A push wire has to rock the eyebrows of an animatronic head, and this lever joins the two. The brows turn on a 1.5 mm steel shaft and are carried by an ABS bar 2 mm thick, 5 high and 120 long, parallel to it. Taking the shaft as datum with the brows upright, the bar fills the space from 3 to 5 mm ahead and 2 to 7 mm above. The 1.5 mm wire comes down from above, leaning forward at about 59° to the horizontal. It moves about 6 mm each way from the middle and should swing the brows about 30° each way. It normally carries about 1 N, but 25 N if the brows are held while the drive stalls. It works dry and indoors, and 20 are made a year.

A wire stroke of 6 mm and a swing of 30° ask for a lever of about 12 mm. I take 11.5 mm, set 42° above the forward horizontal. In mid-travel the wire then pulls almost square to it, with an effective arm of 11.3 mm and a swing of about 32°.

The bar lies between the shaft and the wire, so the lever surrounds it with a closed slot of 2.1 × 5.1 mm. It slides on from the bar's end and is cemented near the middle. If the brows jam, up to 25 × 11.3 = 283 N mm has to pass into the bar, and the slot's walls carry that better than a butt joint would.

Shaft and wire both run in 1.6 mm holes. The wire then presses on its hole with 25 / (1.5 × 2) = 8 MPa, well within what ABS takes. The outline is a five-sided plate with 2 mm corner radii, laser-cut from 2 mm ABS that cements to the bar.

The model, in CadQuery:

```python
"""Brow lever."""

import math
import cadquery as cq

SHEET = 2
WIRE_HOLE = 1.6
FACE_Y = 77
BROW_AXIS = (72, 257)
BROW_Z, BROW_H = 246, 18
BROW_BAR_H = 5
BROW_LEVER = 11.5
BROW_LEVER_ANGLE = 42
BROW_STANDOFF, BROW_TOP = FACE_Y - BROW_AXIS[0], BROW_Z + BROW_H - BROW_AXIS[1]  # from the shaft


def polar(centre, radius, angle):
    return centre[0] + radius * math.cos(math.radians(angle)), centre[1] + radius * math.sin(math.radians(angle))


tip = polar((0, 0), BROW_LEVER, BROW_LEVER_ANGLE)
lever = (
    cq.Workplane("XY")
    .polyline([(-4, -3), (2, -3), (13.5, 7.5), (4, 14), (-1, 11)])
    .close()
    .extrude(SHEET)
    .edges("|Z")
    .fillet(2)
    .faces(">Z")
    .workplane(origin=(0, 0, SHEET))
    .pushPoints([(BROW_STANDOFF - SHEET / 2, BROW_TOP - BROW_BAR_H / 2)])
    .rect(SHEET + 0.1, BROW_BAR_H + 0.1)
    .cutThruAll()
    .pushPoints([(0, 0), tip])
    .hole(WIRE_HOLE)
)

result = lever
```
